In a tractor's wheel drive, the motor's shaft ends well short of the first planetary stage. Design the piece that brings its torque there and drives the three planets.

Zero is the inner face of the planets; positive is outward. The planets have 33 teeth, module 4, 20 degrees, profile shift −0.3 and a width of 32, on centres 90 from the axis. The motor shaft ends at −146.75, with a hexagon socket of 27 across flats, 36 deep. On the way lies a gear with a bore of 38, from −119.5 to −1.25. A thrust washer of 35 × 52 faces outward at −0.12, and a hardened nose 50 across faces inward at +32.5.

The motor gives 350 N m at peak, and its brake holds 400. Speed reaches 2,730 rpm, in oil. Load should share itself among the planets. 100 a year.

Centres of 90 with 33-tooth planets call for a sun of 12 teeth. A shift of +0.3 matches the planets' −0.3 and thickens the roots of so small a gear.

Sun and shaft are one piece. The tooth root is only 40 across, so a separate sun would have little wall left round a bore.

Nothing holds the sun sideways but its planets. The hexagon is 26.8 across flats in a socket of 27, and lies about 150 mm away, so the sun can shift until all three planets carry. The round shank of 34 leaves 2 all round in the bore it passes.

The hexagon is the weakest section: 400 N m over 0.188 × 26.8³ gives 110 MPa. It engages over 34 mm.

Washer and nose keep the quill in place endways, so both faces of the sun are ground after case-hardening. It is turned, its hexagon milled and its teeth hobbed, in 16MnCr5.

CAD program (CadQuery, mm):

```python
"""Sun quill. The first sun, cut on the quill that plugs into the rotor shaft."""

import math
import cadquery as cq

CASE_END = 349
MB_W = 20
MODULE, SHIFT, BACKLASH = 4, 0.3, 0.2
SUN_TEETH = 12
SPIGOT_L = 6
BASE_T = 40
GEAR_GAP = 1.25
IDLER_W = 70
TOP_T = 22
CARRIER_T = 22
PLANET_W = 32
QUILL_D = 34
QUILL_HEX = 26.8
QUILL_GRIP = 36
IDLER_Z = CASE_END + BASE_T + GEAR_GAP
TOP_Z = IDLER_Z + IDLER_W + GEAR_GAP
CARRIER_Z = TOP_Z + TOP_T + 3
PLANET_Z = CARRIER_Z + CARRIER_T + GEAR_GAP
SHAFT_TOP = CASE_END - SPIGOT_L + MB_W


def gear_outline(teeth, shift, play, tip=1.0, root=1.25):
    """Involute teeth of 20 degrees with one tooth on +x; play thins each tooth, tip and root are in modules."""
    alpha, pitch_r, step = math.radians(20), MODULE * teeth / 2, 2 * math.pi / teeth
    base_r, tip_r, root_r = pitch_r * math.cos(alpha), pitch_r + MODULE * (tip + shift), pitch_r - MODULE * (root - shift)
    involute = lambda r: math.sqrt(max(r / base_r, 1) ** 2 - 1) - math.acos(min(base_r / r, 1))
    thick = (MODULE * (math.pi / 2 + 2 * shift * math.tan(alpha)) - play) / (2 * pitch_r)
    corner, reach = MODULE * (math.pi / 4 - root * math.tan(alpha)) + play / 2, (pitch_r - root_r) / math.tan(alpha)
    rounding = lambda s: 0.4 * math.exp((root_r - math.hypot(root_r, s)) / 0.8) / root_r  # the hob's tip is rounded
    fillet_curve = [(math.hypot(root_r, s), step / 2 - (corner - s) / pitch_r - math.atan(s / root_r) + rounding(s)) for s in (reach * k / 4 for k in range(4))]
    form_r = math.hypot(root_r, reach)
    flank = fillet_curve + [(r, thick + involute(pitch_r) - involute(r)) for r in (form_r + (tip_r - form_r) * k / 6 for k in range(7))]
    at = lambda r, angle: (r * math.cos(angle), r * math.sin(angle))
    outline = cq.Workplane("XY").moveTo(*at(root_r, -flank[0][1]))
    for a in (k * step for k in range(teeth)):
        rise, fall = [at(r, a - half) for r, half in flank], [at(r, a + half) for r, half in reversed(flank)]
        points = [*rise, at(tip_r, a), *fall, at(root_r, a + step / 2), at(root_r, a + step - flank[0][1])]
        for k in range(1, len(points), 2):
            outline = outline.threePointArc(points[k], points[k + 1])
    return outline.close()


foot, round_from = SHAFT_TOP - QUILL_GRIP - PLANET_Z + 2, SHAFT_TOP - PLANET_Z + 0.5
shank = cq.Workplane("XY").circle(QUILL_D / 2).extrude(round_from)
hexagon = (
    cq.Workplane("XY")
    .workplane(offset=foot)
    .polygon(6, QUILL_HEX / math.cos(math.pi / 6))
    .extrude(round_from - foot)
)
quill = gear_outline(SUN_TEETH, SHIFT, BACKLASH).extrude(PLANET_W).union(shank).union(hexagon)

result = quill
```
